Three fingers of each prosthetic hand end in this piece, so we need 150 a year. It bends at the middle joint and carries a soft fingertip, which wears and must be replaceable without glue.

Origin on the joint's axis, x toward the tip, y along the axis, z toward the palm. The joint turns on a steel barrel of 4.44 diameter, between cheeks 7.7 apart, which end 5.2 beyond its axis. It folds toward the palm, from 23° to 121° off straight. A steel link, 2.5 thick, pulls and pushes from behind in the middle plane. Its 2 mm pin, 7 long, is fixed in the link and turns in your piece, 8 from the joint and 18° above x.

With its soft tip the finger ends at x = 29. The next finger's centre line is 17.5 away.

A press of 13 N acts toward the back of the hand at x = 20; the link then pulls with about 65 N at worst, and with up to 310 N in a fall on the tip. Rain and sweat reach every surface.

PA12 stands water and lets a steel pin turn in it without a bush, and powder printing makes the undercuts that hold the tip. The two pivot holes are drilled and reamed in a jig after printing, since the link's motion depends on their distance.

The rear is a tongue 7.2 mm wide, with 0.25 mm free at each cheek. A 3.0 mm slot takes the link and leaves 4 mm of nylon along its pin: 65 N ÷ (2 × 4 mm) = 8 MPa, and 39 MPa in a fall, to be tested. The keel closes the slot's front end up to z = 3, but the slot is open toward the palm over its whole length, so it traps no powder.

The palm side and the end are left to the tip. It clicks on to a keel 6 mm wide, whose beads stand out 0.75 mm at each side and hold it down. A gap across the keel, from x = 16 to 18.5, takes a rib of the tip and stops it from sliding off forward.

The part in CadQuery (millimetres):

```python
"""Short outer segment."""

import math
import cadquery as cq

Z = cq.Vector(0, 0, 1)
THROUGH = 100
PLAY = 0.03
OUTER = {"long": 31.5, "short": 29}  # middle joint to tip
CRANK_R, CRANK_ANGLE = 8, 18  # link pin in the outer segment
LINK_PIN_D = 2
LINK_SLOT = 2.8
JOINT_R = 5.2
TONGUE_W = 7.2
PIVOT_HOLE = 4.6
TIP_FROM = 9.1
KEEL_W, KEEL_TOP, KEEL_SHORT, BEAD, BEAD_FROM, KEEL_SLOT = 6, 3, 7, 0.75, 13, (16, 18.5)


def cross_section(x, y0, y1, z0, z1, n, mid):
    """The outline across X at x: y0 to y1 wide at height mid, z0 to z1 high. n: 2 an ellipse, 3 full, 6 nearly square."""
    y, half, halves = (y0 + y1) / 2, (y1 - y0) / 2, []
    turns = [k * math.pi / 400 for k in range(401)]
    rise = [math.sin(t) ** (2 / n) if 0 < k < 400 else 0 for k, t in enumerate(turns)]
    for high in (z1 - mid, z0 - mid):
        fine = [cq.Vector(x, y + half * math.copysign(abs(math.cos(t)) ** (2 / n), math.cos(t)), mid + high * r) for t, r in zip(turns, rise)]
        run = [0]
        for a, b in zip(fine, fine[1:]):
            run.append(run[-1] + (b - a).Length)
        points = [fine[0]]
        for k in range(1, 12):
            s = run[-1] * k / 12
            i = max(j for j, r in enumerate(run) if r <= s)
            points.append(fine[i] + (fine[i + 1] - fine[i]) * ((s - run[i]) / (run[i + 1] - run[i])))
        points.append(fine[-1])
        ways = [Z * math.copysign(run[-1] / 12, way * high) for way in (1, -1)]
        halves.append(cq.Edge.makeSpline(points, tangents=ways, parameters=list(range(13)), scale=False))
    return cq.Wire.assembleEdges(halves)


def rounded(row, depth, how):
    """Rows that close an end over depth: a "dome", or a barrel about "y"."""
    x, y0, y1, z0, z1, n, mid = row
    y, out = (y0 + y1) / 2, []
    for f in (0.12, 0.2, 0.3, 0.4, 0.5, 0.6, 0.7, 0.8, 0.87, 0.93, 0.97, 0.99, 1):
        wide, along = 1 if how == "y" else f, 1 - math.sqrt(1 - f ** 2)
        out.append((x + depth * along, y + (y0 - y) * wide, y + (y1 - y) * wide, mid + (z0 - mid) * f, mid + (z1 - mid) * f, n, mid))
    return out


def even(rows, count):
    """Rows at even steps, on curves that pass through the given ones and never overshoot them."""
    steps = [math.hypot(b[0] - a[0], max(abs(v - u) for u, v in zip(a[1:5], b[1:5]))) for a, b in zip(rows, rows[1:])]
    rates = [[(v - u) / h for u, v in zip(a, b)] for a, b, h in zip(rows, rows[1:], steps)]
    slopes = [rates[0], *([2 * p * q / (p + q) if p * q > 0 else 0 for p, q in zip(a, b)] for a, b in zip(rates, rates[1:])), rates[-1]]
    out = []
    for i in range(count):
        s, k = i * sum(steps) / (count - 1), 0
        while k < len(steps) - 1 and s > steps[k]:
            s, k = s - steps[k], k + 1
        t, h = s / steps[k], steps[k]
        out.append([(1 + 2 * t) * (1 - t) ** 2 * a + t * (1 - t) ** 2 * h * p + t * t * (3 - 2 * t) * b + t * t * (t - 1) * h * q
                    for a, b, p, q in zip(rows[k], rows[k + 1], slopes[k], slopes[k + 1])])
    return out


def body(rows, start, end, sections=22):
    """A smooth solid along X through rows. start, end: (length, how) rounds that end."""
    first, *middle, last = rows
    rows = [*rounded(first, *start), *middle, *rounded(last, -end[0], end[1])[::-1]]
    return cq.Solid.makeLoft([cross_section(*r) for r in even(rows, sections)])


def polar(radius, angle):
    return radius * math.cos(math.radians(angle)), radius * math.sin(math.radians(angle))


CRANK = polar(CRANK_R, CRANK_ANGLE)


def outer_skin(size):
    rows = ((-JOINT_R, -7.2, 7.2, -JOINT_R, JOINT_R, 3.4, 0), (7, -7.2, 7.2, -6.5, 5.6, 3, 0), (14, -7.3, 7.3, -6.3, 6.2, 2.7, 0), (OUTER[size], -6.9, 6.9, -4.6, 5.6, 2.5, 0))
    return cq.Workplane(obj=body(rows, (JOINT_R, "y"), (6.5, "dome")))


def tip_zone(size):
    """What belongs to the rubber tip: the palm side and the end, less the keel that it clicks on to."""
    length = OUTER[size]
    keel = (
        cq.Workplane("YZ", origin=(TIP_FROM, 0, 0))
        .rect(KEEL_W, 2 * KEEL_TOP)
        .extrude(length - KEEL_SHORT - TIP_FROM)
    )
    beads = (  # the beads hold the tip down
        cq.Workplane("YZ", origin=(BEAD_FROM, 0, KEEL_TOP - 1))
        .slot2D(KEEL_W + 2 * BEAD, 2.4)
        .extrude(length - KEEL_SHORT - BEAD_FROM)
    )
    slot = (  # its rib in this slot keeps it from sliding off the end
        cq.Workplane("YZ", origin=(KEEL_SLOT[0], 0, 0))
        .rect(2 * THROUGH, 2 * THROUGH)
        .extrude(KEEL_SLOT[1] - KEEL_SLOT[0])
    )
    zone = (
        cq.Workplane("XZ")
        .polyline([(TIP_FROM + 1, 20), (TIP_FROM + 1, 2.5), (TIP_FROM + 3, -0.6), (length - 6.5, -1.2), (length - 3.5, -8), (length + 20, -8), (length + 20, 20)])
        .close()
        .extrude(20, both=True)
    )
    return zone.cut(keel.union(beads).cut(slot))


size = "short"

piece = outer_skin(size).cut(tip_zone(size))

cheeks = [(-9, -9), (2.4, -9), (5.7, -1.5), (TIP_FROM + 0.6, 6), (TIP_FROM + 0.6, 9), (-9, 9)]
for side in (1, -1):
    piece = piece.cut(
        cq.Workplane("XZ")
        .workplane(offset=side * TONGUE_W / 2)
        .polyline(cheeks)
        .close()
        .extrude(side * THROUGH)
    )

link_slot = (  # slot for the link, open to the rubber tip
    cq.Workplane("XZ")
    .polyline([(-9, 1.5), (2.8, 1.5), (4.2, -0.2), (TIP_FROM + 1, -0.2), (TIP_FROM + 1, 9), (-9, 9)])
    .close()
    .extrude(LINK_SLOT / 2 + 0.1, both=True)
)
piece = piece.cut(link_slot)

# both are opened to size after printing
pivot_hole = cq.Workplane("XZ").circle((PIVOT_HOLE - PLAY) / 2).extrude(THROUGH, both=True)
pin_hole = cq.Workplane("XZ").pushPoints([CRANK]).circle((LINK_PIN_D + PLAY / 2) / 2).extrude(THROUGH, both=True)

result = piece.cut(pivot_hole).cut(pin_hole)
```
